Middle body of a servo motor, flush between two 70 mm square end covers. Datum: front face and bore axis; angles from horizontal, seen from the rear.

- Front cover: 3.5 mm spigot for a 61 H7 bore, O-ring 0.25 proud. M4 screws enter 7.4 mm at radius 35, at 30° and every 90°.
- Steel stator core: 61.94 diameter, 50 long, front end at 18, bonded in at 120 °C. A 3 × 5 pin at 270° enters its notch, whose floor is at radius 29.8.
- Rear cover at 83: spigot for 62 H7, O-ring 0.25 proud. M3 screws enter 7.3 mm on a 72 circle, 37° above and below horizontal, each with a 4 × 1.5 O-ring.
- Four M4 tie screws enter 6.5 mm from the rear, 84 circle, at 45°.
- Machine bolts M5 × 30 with 10 mm washers, 75 circle, at 45°, go in behind the front cover.
- Carries 4.74 N m and about 74 W of heat.
- 10,000 a year.

The section hardly changes over 83 mm and must lead heat away, so I extrude it in 6063-T6, saw it and bore it. There is no draft to remove. The walls are 4 mm thick at the flats.

The front bore of 61 and the stator bore of 62 meet in a 0.5 mm shoulder at 18 mm, where the core stops. At 120 °C the aluminium bore grows about 0.07 mm more than the steel core. The glue sets in that wider gap, and the housing shrinks onto it.

The machine bolts need room, so each corner gets a milled pocket 18 mm across and 40.5 long. It just takes the washer and leaves 1.5 mm to the stator bore. The tie screws' holes run through into these pockets.

Both mouths open by 0.4 mm in radius, more than the O-rings stand proud, so they aren't cut. Recesses 1.2 deep squeeze the 1.5 mm screw rings by a fifth. The pin's hole is 0.02 under size and lies 63 mm in, near the core's rear end.

CAD program (OpenSCAD, mm):

```openscad
/* Housing. */

$fn = 96;
BORE_FN = 192;
eps = 0.01;

FRAME = 70;
FRAME_R = 7;
LEAD_IN = 0.4;
FLANGE_T = 9;
FRONT_SCREW_PCD = 70;
FRONT_SCREW_ANGLE = 30;
HOUSING_L = 83;
FRONT_BORE = 61;
STATOR_BORE = 62;
TIE_PCD = 84;
PORT_D = 3.3;
TIE_THREAD_D = 4;
TIE_THREAD_L = 10;
// room for M5 bolts with ISO 7089 washers
POCKET_PCD = 83;
POCKET_D = 18;
POCKET_L = 40.5;
POCKET_BLEND = 1;
SEAM = 0.4;
// clocks the stator from below
DOWEL_D = 3;
DOWEL_L = 5;
DOWEL_Y = 72;
DOWEL_PRESS = 0.02;
FRONT_THREAD_L = 9.5;
FRONT_DRILL_L = 12;
BELL_SCREW_PCD = 72;
BELL_SCREW_ANGLE = 37;
BELL_THREAD_L = 8.5;
BELL_DRILL_L = 10.5;
SCREW_RECESS_D = 7;
SCREW_RECESS_DEPTH = 1.2;
STACK_Y = 27;

function polar(r, angle) = [r * cos(angle), r * sin(angle)];

// What a face gains or loses over a height at a draft angle.
function lean(height, angle) = height * tan(angle);

function four(pcd, angle) = [for (k = [0:3]) polar(pcd / 2, angle + 90 * k)];

FRONT_SCREWS = four(FRONT_SCREW_PCD, FRONT_SCREW_ANGLE);
TIE_SCREWS = four(TIE_PCD, 45);
POCKETS = four(POCKET_PCD, 45);
BELL_SCREWS = [for (side = [0, 180], way = [-1, 1])
    polar(BELL_SCREW_PCD / 2, side + way * BELL_SCREW_ANGLE)];

front = FRONT_BORE / 2;
rear = STATOR_BORE / 2;
shoulder = STACK_Y - FLANGE_T;

// The motor's rounded square, drawn in by inset.
module frame_outline(inset = 0) {
    offset(r = FRAME_R - inset)
        square(FRAME - 2 * FRAME_R, center = true);
}

// A blind tapped hole that goes down from z = 0.
module tapped_hole(d, pitch, thread, drilled) {
    core = (d - pitch) / 2;
    rotate_extrude()
        polygon([
            [0, eps], [0, -drilled - lean(core, 20)], [core, -drilled],
            [core, -thread], [d / 2, -thread], [d / 2, eps]
        ]);
}

module body() {
    hull() {
        linear_extrude(eps) frame_outline(SEAM);
        translate([0, 0, SEAM])
            linear_extrude(HOUSING_L - SEAM) frame_outline();
    }
}

// the stator stops on the shoulder; both mouths lead an O-ring in
module bore() {
    rotate_extrude($fn = BORE_FN)
        polygon([
            [0, -eps], [front + LEAD_IN, -eps], [front + LEAD_IN, 0],
            [front, 2 * LEAD_IN], [front, shoulder], [rear, shoulder],
            [rear, HOUSING_L - 2 * LEAD_IN], [rear + LEAD_IN, HOUSING_L],
            [rear + LEAD_IN, HOUSING_L + eps], [0, HOUSING_L + eps]
        ]);
}

module pocket() {
    r = POCKET_D / 2;
    rotate_extrude()
        hull() {
            translate([0, -eps]) square([r, POCKET_L - POCKET_BLEND + eps]);
            square([r - POCKET_BLEND, POCKET_L]);
            translate([r - POCKET_BLEND, POCKET_L - POCKET_BLEND])
                circle(POCKET_BLEND);
        }
}

difference() {
    body();
    bore();

    // corner pockets for the mounting bolts, and the tie screws' ports that open into them
    for (at = POCKETS)
        translate(at) pocket();
    for (at = TIE_SCREWS) {
        translate([at.x, at.y, -eps])
            cylinder(d = PORT_D, h = HOUSING_L + 2 * eps);
        translate([at.x, at.y, HOUSING_L - TIE_THREAD_L])
            cylinder(d = TIE_THREAD_D, h = TIE_THREAD_L + eps);
    }

    translate([0, -FRAME / 2 + DOWEL_L, DOWEL_Y - FLANGE_T])
        rotate([90, 0, 0])
            cylinder(d = DOWEL_D - DOWEL_PRESS, h = DOWEL_L + eps);

    for (at = FRONT_SCREWS)
        translate(at)
            rotate([180, 0, 0])
                tapped_hole(4, 0.7, FRONT_THREAD_L, FRONT_DRILL_L);

    for (at = BELL_SCREWS)
        translate([at.x, at.y, HOUSING_L]) {
            tapped_hole(3, 0.5, BELL_THREAD_L, BELL_DRILL_L);
            translate([0, 0, -SCREW_RECESS_DEPTH])
                cylinder(d = SCREW_RECESS_D, h = SCREW_RECESS_DEPTH + eps);
        }
}
```
